- Barrel of a double-acting air cylinder that hangs under a mounting plate. 400 a year.
- Depths are from the mounting face, on the bore axis.
- Plate: four M8 threads on a 77 mm square. The M8 × 75 bolts enter from below on 2 mm washers and need 13 mm of thread.
- Piston: 80 mm bore, 25 mm high overall. Its top stops at 18 mm and its bottom at 83 mm, on this part.
- Rod cover: 80.88 mm disc, 6.7 mm thick, underside at 15.7 mm. Its O-ring seals on 81 mm; an 82 × 2.5 mm DIN 472 ring holds it.
- Air: two 3/8 NPT ports at the back. A 40 mm stroke should take about 0.8 s.
- Reed switches on the left, clamped by M3 square nuts, sense a magnet at 22 and 62 mm.
- 0.6 MPa working, 1.0 MPa in a fault; 10 to 60 °C.
- Room: 105 mm deep.

Lugs, port rib and switch rails all run lengthwise, so one solid 6063-T6 extrusion gives them. Aluminium also lets the magnet's field through to the reeds.

I saw it to 91 mm and bore it blind, leaving an 8 mm end that needs no second cover or seal. An 81 mm run-out, 4 mm wide, lets the hone finish the bore near the bottom. The lower air hole opens into it, so the resting piston cannot block it.

Towards the mouth the bore steps from 80 to 81 to 82 mm over 30° cones, so no seal is squeezed as it crosses the ring groove. The ring groove lies 6.5 mm from the face.

Corner reliefs 31 mm high make room for the bolt heads and leave 60 mm lugs: 75 − 2 − 60 gives the 13 mm of thread. Each port ends in a 1.5 mm orifice that sets the speed. Behind the ports the bore's wall is 4.1 mm: 1.0 × 40.5 / 4.1 = 10 MPa. The thinnest pressure wall is 2.1 mm, from the drilled end of the upper port to the corner of the ring groove. Even taken as a full hoop it sees 1.0 × 42.75 / 2.1 = 20 MPa, and 6063-T6 yields at about 170 MPa.

The model, in CadQuery:

```python
"""Cylinder body. z runs up from the closed end; the mounting face is at z = 91, so a depth in the brief is 91 - z."""

from math import radians, tan
import cadquery as cq

BORE = 80
BODY_W, BODY_L, WAIST_W = 98, 91, 91
LUG_ROOT, LUG_FLAT, LUG_CHAMFER, LUG_Z = 28, 32, 4.7, 31
RELIEF_SQUARE, RELIEF_R = 106, 29.7
BOLT_SQUARE = 77
BOLT_HOLE = 9
LUG_BORE_D, LUG_BORE_L = 16, 8
SLOT_X, SLOT_W, SLOT_D, SLOT_SINK = 21.2, 3, 4.2, 2.5
RAIL_W, RAIL_GAP, RAIL_LIP = 8.4, 3.8, 1.5
RAIL_ROOM, RAIL_DEPTH = 5.7, 4  # takes a DIN 562 M3 nut
RIB_W, RIB_Y = 26, 62  # port rib at the back
PORT_D, PORT_CORE, PORT_PITCH = 16.8, 14.7, 1.411  # 3/8-18 NPT, at the middle of its taper
PORT_L = 14.6
PORTS_Z, ORIFICE_D = (12.5, 73.5), 1.5  # the orifices slow a stroke to about 0.8 s
END_T, END_D, END_R, HONE_D, HONE_W = 8, 79.5, 2, 81, 4  # closed rear end and the hone's run-out
MOUTH_D, SEAT_D, SEAT_L = 82, 81, 16  # each step lets the next seal pass unsqueezed
LEAD_IN = 0.5
LEAD_ANGLE = 30
LEAD_L = LEAD_IN / tan(radians(LEAD_ANGLE))
RING_D = 85.5
RING_GROOVE = 2.65
RING_EDGE = 6.5


def body_extrusion():
    """The extrusion: four lugs, eight switch slots, three rails and the port rib."""
    out, waist = BODY_W / 2, WAIST_W / 2
    axis = (0, 0, 0), (0, 0, 1)
    lug = (
        cq.Workplane("XY")
        .polyline([(waist, LUG_ROOT), (out, LUG_FLAT), (out, out - LUG_CHAMFER),
                   (out - LUG_CHAMFER, out), (LUG_FLAT, out), (LUG_ROOT, waist)])
        .close()
        .extrude(BODY_L)
    )
    slot_x = waist - SLOT_SINK
    slots = (
        cq.Workplane("XY")
        .pushPoints([(slot_x, -SLOT_X), (slot_x, SLOT_X)])
        .circle(SLOT_D / 2)
        .extrude(BODY_L)
        .pushPoints([(slot_x + SLOT_D / 2, -SLOT_X), (slot_x + SLOT_D / 2, SLOT_X)])
        .rect(SLOT_D, SLOT_W)
        .extrude(BODY_L)
    )
    rail = cq.Workplane("XY").moveTo(out - RAIL_DEPTH / 2, 0).rect(RAIL_DEPTH, RAIL_W).extrude(BODY_L)
    channel = (
        cq.Workplane("XY")
        .moveTo(out - RAIL_DEPTH / 2, 0)
        .rect(RAIL_DEPTH, RAIL_GAP)
        .extrude(BODY_L)
        .moveTo(out - (RAIL_DEPTH + RAIL_LIP) / 2, 0)
        .rect(RAIL_DEPTH - RAIL_LIP, RAIL_ROOM)
        .extrude(BODY_L)
    )

    solid = (
        cq.Workplane("XY")
        .box(WAIST_W, WAIST_W, BODY_L, centered=(True, True, False))
        .union(cq.Workplane("XY").box(RIB_W, RIB_Y, BODY_L, centered=(True, False, False)))
    )
    for angle in (0, 90, 180, 270):
        solid = solid.union(lug.rotate(*axis, angle)).cut(slots.rotate(*axis, angle))
    for angle in (180, 270, 0):
        solid = solid.union(rail.rotate(*axis, angle)).cut(channel.rotate(*axis, angle))
    return solid


# rear end, hone's run-out, bore, seat, ring groove and mouth
seat_z = BODY_L - SEAT_L
ring_z = BODY_L - RING_EDGE - RING_GROOVE
cavity = (
    cq.Workplane("XZ")
    .moveTo(0, END_T)
    .lineTo(END_D / 2 - END_R, END_T)
    .tangentArcPoint((END_D / 2, END_T + END_R), relative=False)
    .lineTo(HONE_D / 2, END_T + END_R)
    .lineTo(HONE_D / 2, END_T + END_R + HONE_W)
    .lineTo(BORE / 2, END_T + END_R + HONE_W)
    .lineTo(BORE / 2, seat_z - LEAD_L)
    .lineTo(SEAT_D / 2, seat_z)
    .lineTo(SEAT_D / 2, ring_z - LEAD_L)
    .lineTo(MOUTH_D / 2, ring_z)
    .lineTo(RING_D / 2, ring_z)
    .lineTo(RING_D / 2, BODY_L - RING_EDGE)
    .lineTo(MOUTH_D / 2, BODY_L - RING_EDGE)
    .lineTo(MOUTH_D / 2, BODY_L - LEAD_L)
    .lineTo(MOUTH_D / 2 + LEAD_IN, BODY_L)
    .lineTo(0, BODY_L)
    .close()
    .revolve(360, (0, 0, 0), (0, 1, 0))
)

reliefs = (
    cq.Workplane("XY")
    .rarray(RELIEF_SQUARE, RELIEF_SQUARE, 2, 2)
    .circle(RELIEF_R)
    .extrude(LUG_Z)
)

body = body_extrusion().cut(cavity).cut(reliefs)

body = (
    body.copyWorkplane(cq.Workplane("XY", origin=(0, 0, BODY_L)))
    .rarray(BOLT_SQUARE, BOLT_SQUARE, 2, 2)
    .cboreHole(BOLT_HOLE, LUG_BORE_D, LUG_BORE_L)
)

# blind threads, drilled two pitches deeper, and their orifices
ports = [(z, 0) for z in PORTS_Z]
body = (
    body.copyWorkplane(cq.Workplane("ZX", origin=(0, RIB_Y, 0)))
    .pushPoints(ports)
    .cboreHole(PORT_CORE, PORT_D, PORT_L, PORT_L + 2 * PORT_PITCH)
    .pushPoints(ports)
    .hole(ORIFICE_D, RIB_Y)
)

result = body
```
